One strip of metal does two jobs in this breaker: it is the sprung support of the bimetal, and it leads the arc from the opening contact to the rear of the arc chute.

Datum is the middle of the rail's face, X forward, Y up. The bimetal's foot, 7.6 wide, is welded on top at X 2.1 to 5.8, Y 18.3. A screw pushes it down at X 3.7 with 11 N, and that must rock the support on a fixed round boss of 5.9 diameter at (12, 12.5).

The open contact arm's nose, radius 2.5, stands at (24.1, 12). The arc should jump across within 3 mm. The chute lies between X 2.8 and 25.8, Y -22 and -6.5; the arc must reach down behind it. The case's rear wall is at X 1.75, and a seat at Y -24.6 with a rib at X 2.65 can hold the end. 2,000,000 a year.

Copper would carry the arc well but makes a poor spring, so I form this from soft steel strip, 0.8 x 7.6, and copper plate it. One thickness throughout suits a multi-slide.

The strip starts flat under the bimetal's foot, steps down, and lies on top of the boss. The screw acts 8.3 mm behind the boss, so the strip bends with 11 x 8.3 = 91 N mm. Its section modulus is 0.81 mm³, which gives 113 MPa, below the yield of soft strip.

In front of the boss it turns back in a round bend near X 20. That bend is 2.2 mm from the open arm's nose, so the arc crosses there. A straight slope leads it down and rearward to X 2.25, and the strip then runs down behind the chute to Y -24.3, with its end between wall and rib. The bend is formed a little open, so that the piece springs up against the screw.

CAD program (build123d, mm):

```python
"""Arc runner, X forward and Y up. Its origin is the rear end of the strip's middle line, at X 2.1, Y 17.9 from the middle of the rail's face."""

from build123d import *

RIB = 1.2
PLAY = 0.1
FULCRUM = Vector(12, 12.5)
RIVET_BOSS = 5.9
REAR_WALL = 1.75
STRIP_W = 7.6
STRIP_R = 1
BIMETAL_AT = Vector(2.1, 18.3)
BIMETAL_FOOT = 3.7
RUNNER_T = 0.8
RUNNER_END = -24.3
FOOT_X, SADDLE_Y = BIMETAL_AT.X + BIMETAL_FOOT, FULCRUM.Y + (RIVET_BOSS + RUNNER_T) / 2
RUNNER_X, RUNNER_Y = REAR_WALL + PLAY + RUNNER_T / 2, BIMETAL_AT.Y - RUNNER_T / 2
APEX, BEND = Vector(21.8, SADDLE_Y), Vector(RUNNER_X, -1)
RUNNER = [(BIMETAL_AT.X, RUNNER_Y), (FOOT_X + 0.5, RUNNER_Y), (FULCRUM.X - 3, SADDLE_Y), APEX, BEND, (RUNNER_X, RUNNER_END)]


def band(points, t=RIB, r=0.3):
    """A face of even thickness t along the points, with inside radius r at the corners."""
    with BuildSketch(mode=Mode.PRIVATE) as face:
        with BuildLine():
            FilletPolyline(points, radius=r + t / 2) if len(points) > 2 else Line(points)
        trace(line_width=t)
    return face.sketch


line = RUNNER
t = RUNNER_T
width = STRIP_W
r = STRIP_R

with BuildPart() as bent:
    with BuildSketch():
        add(band([Vector(point) - Vector(line[0]) for point in line], t, r))
    extrude(amount=width / 2, both=True)

result = bent.part
```
